Design the piston that turns shop air into thrust for a spindle's tool release. It runs in a 120 mm bore and drives a steel ram forward. Air at up to 6 bar acts behind it, then in front to bring it back. It normally moves 23.5 mm, or 36 mm if oil is lost from the stage ahead, and strikes its rear stop at the end of each of 500,000 cycles.

The ram's stem is 36 mm across and ends in a flat shoulder, your datum. An M12 stud stands 22 mm out of it. The ram can be held with a bar while the piston is screwed on from behind.

At rest, the cylinder's flat end lies 32 mm behind the datum and is the stop. Air comes through it by a 7 mm hole, 41 mm off the axis. No air may leak along the stud. Production is 300 a year, one piston per unit.

At 6 bar the bore gives 0.6 x 11,310 = 6.8 kN. The stem's shoulder takes that at about 8 MPa, which aluminium bears easily. Against steel it saves some 1.7 kg of moving mass, so the piston strikes its stop more gently.

The M12 thread is blind. Its drilling ends 28 mm deep and leaves 4 mm of metal, so air has no way along the stud. A flat-bottomed drill must finish it: a common drill's point would go 3 mm deeper and leave only 1 mm. A collar reaching 5 mm forward fits round the 36 mm stem and centres the piston.

The 30 mm thick body is 119.4 mm across and has two grooves: one for the O-ring, one for a guide ring that keeps the metal off the bore.

On the rear face, a 40 mm hub, 2 mm high, meets the stop. It holds the rest of the face off the cylinder's end, so incoming air acts on it at once. Two 6 mm holes take a pin spanner for tightening. Anaerobic locking compound on the stud's thread keeps the blows from working the piston loose. The piston is turned from bar and left uncoated.

CAD program (CadQuery, mm):

```python
"""Air piston."""

import cadquery as cq

PITCH = {4: 0.7, 5: 0.8, 6: 1, 8: 1.25, 10: 1.5, 12: 1.75}
AIR_BORE = 120
AIR_PISTON_T = 30
HUB = 2
MOVING = (3.5, 2.95, 4.7)
GUIDE = (1.5, 5.6)
STEM_D = 36


def groove(d, z, width):
    return cq.Workplane("XY", origin=(0, 0, z)).circle(AIR_BORE / 2 + 1).circle(d / 2).extrude(width)


spigot = (
    cq.Workplane("XY", origin=(0, 0, -5))
    .circle((STEM_D + 12) / 2)
    .extrude(5)
    .faces("<Z")
    .edges()
    .chamfer(0.5)
)
hub = cq.Workplane("XY", origin=(0, 0, AIR_PISTON_T)).circle(40 / 2).extrude(HUB)

AIR_PISTON = (
    cq.Workplane("XY")
    .circle((AIR_BORE - 0.6) / 2)
    .extrude(AIR_PISTON_T)
    .edges("%CIRCLE")
    .chamfer(0.5)
    .union(spigot)
    .union(hub)
    .cut(groove(AIR_BORE - 2 * MOVING[1], 6, MOVING[2]))
    .cut(groove(AIR_BORE - 2 * GUIDE[0], 18, GUIDE[1]))
)

AIR_PISTON_PILOT = cq.Workplane("XY", origin=(0, 0, -5)).circle(STEM_D / 2).extrude(5)
AIR_PISTON_TAP = (
    cq.Workplane("XY")
    .circle(12 / 2)
    .extrude(25)
    .union(cq.Workplane("XY").circle(round(12 - PITCH[12] + 0.01, 1) / 2).extrude(28))
)
AIR_PISTON_HOLES = (
    cq.Workplane("XY", origin=(0, 0, AIR_PISTON_T))
    .pushPoints([(70 / 2, 0), (-70 / 2, 0)])
    .circle(6 / 2)
    .extrude(-8)
)

result = AIR_PISTON.cut(AIR_PISTON_PILOT).cut(AIR_PISTON_TAP).cut(AIR_PISTON_HOLES)
```
